A hose drum's flange is a hub ring and two wire hoops, joined by six of these spokes. Radii count from the drum's axis.

- Hub ring: 60 mm outside, 2 mm wall, with a 14.2 mm radial hole for each spoke. A 52 mm flange must still pass through the ring's middle.
- Hoops: 6 mm wire at 237 mm radius, one on each face of the spoke, with a 3 mm gap between them.
- A plastic hub saddles the spoke from 34 to 48 mm radius. Its 4.2 mm tapping screw enters at 42 mm, parallel to the drum's axis.
- Every second spoke carries a core bar at about 90 mm radius: 150 N across the spoke and 1.35 kN inward along it.
- The flange is welded and then coated, and lives outdoors.
- 360,000 a year.

At 360,000 a year the spoke must be a few quick strokes on stock material. I cut 14 × 1.5 mm mild steel tube, punch it and press one end flat. It welds readily and is coated with the finished drum.

Two 1.5 mm walls pressed together make 3 mm, exactly the gap between the hoops. The flat is 10 mm long and 21 mm wide and ends at 239 mm radius, just inside the hoops' outer edge. A 17 mm transition leads back to the round tube.

The root ends at 27 mm radius. It passes right through the ring's wall for welding and leaves a 54 mm opening for the 52 mm flange.

The 150 N acts 60 mm outside the ring: 9 Nm / 167 mm³ = 54 MPa. The 1.35 kN adds 23 MPa over 59 mm².

A 3.3 mm hole at 42 mm radius takes the hub's screw, and the welding jig locates the spoke by it.

The part in FreeCAD (millimetres):

```python
"""Spoke."""

import math
import FreeCAD as App
import Part
from FreeCAD import Vector

PILOT = 3.3
SPOKE_D = 14
SPOKE_WALL = 1.5
SPOKE_ROOT = 27
SPOKE_TIP = 239
SPOKE_FLAT = 10
HUB_SCREW = 42


def rod(start, end, d):
    cylinder = Part.makeCylinder(d / 2, end - start)
    # axis along X, seam on +Y, where two of the neck's arcs meet
    cylinder.Placement = App.Placement(Vector(start, 0, 0), App.Rotation(Vector(1, 1, 1), 120))
    return cylinder


def slot(x, width, height):
    y, r = (width - height) / 2, height / 2
    return Part.Wire([
        Part.LineSegment(Vector(x, -y, r), Vector(x, y, r)).toShape(),
        Part.Arc(Vector(x, y, r), Vector(x, y + r, 0), Vector(x, y, -r)).toShape(),
        Part.LineSegment(Vector(x, y, -r), Vector(x, -y, -r)).toShape(),
        Part.Arc(Vector(x, -y, -r), Vector(x, -y - r, 0), Vector(x, -y, r)).toShape(),
    ])


flat, neck = SPOKE_TIP - SPOKE_FLAT, SPOKE_TIP - SPOKE_FLAT - 1.2 * SPOKE_D
wide = math.pi * (SPOKE_D - SPOKE_WALL) / 2 + SPOKE_WALL


def transition(inset):
    """Loft from the round neck to the flat; the neck's circle is split into one arc per slot edge."""
    radius = SPOKE_D / 2 - inset
    width, height = wide - 2 * inset, max(2 * (SPOKE_WALL - inset), 0.1)
    corner = math.atan2(height, width - height)

    def at(angle):
        return Vector(neck, radius * math.cos(angle), radius * math.sin(angle))

    circle = Part.Wire([
        Part.Arc(at(math.pi - corner), at((math.pi - corner) / 2), at(0)).toShape(),
        Part.Arc(at(0), at(-corner / 2), at(-corner)).toShape(),
        Part.Arc(at(-corner), at(-math.pi / 2), at(corner - math.pi)).toShape(),
        Part.Arc(at(corner - math.pi), at(math.pi), at(math.pi - corner)).toShape(),
    ])
    return Part.makeLoft([circle, slot(flat, width, height)], True)


spoke = (
    rod(SPOKE_ROOT, neck, SPOKE_D)
    .fuse(Part.Face(slot(flat, wide, 2 * SPOKE_WALL)).extrude(Vector(SPOKE_FLAT, 0, 0)))
    .fuse(transition(0))
    .cut(transition(SPOKE_WALL))
    .cut(rod(SPOKE_ROOT, neck, SPOKE_D - 2 * SPOKE_WALL))
)

# for the hub's screw; the welding jig holds the spoke by it
spoke = spoke.cut(Part.makeCylinder(PILOT / 2, 2 * SPOKE_D, Vector(HUB_SCREW, 0, -SPOKE_D)))

result = spoke
Part.show(result)
```
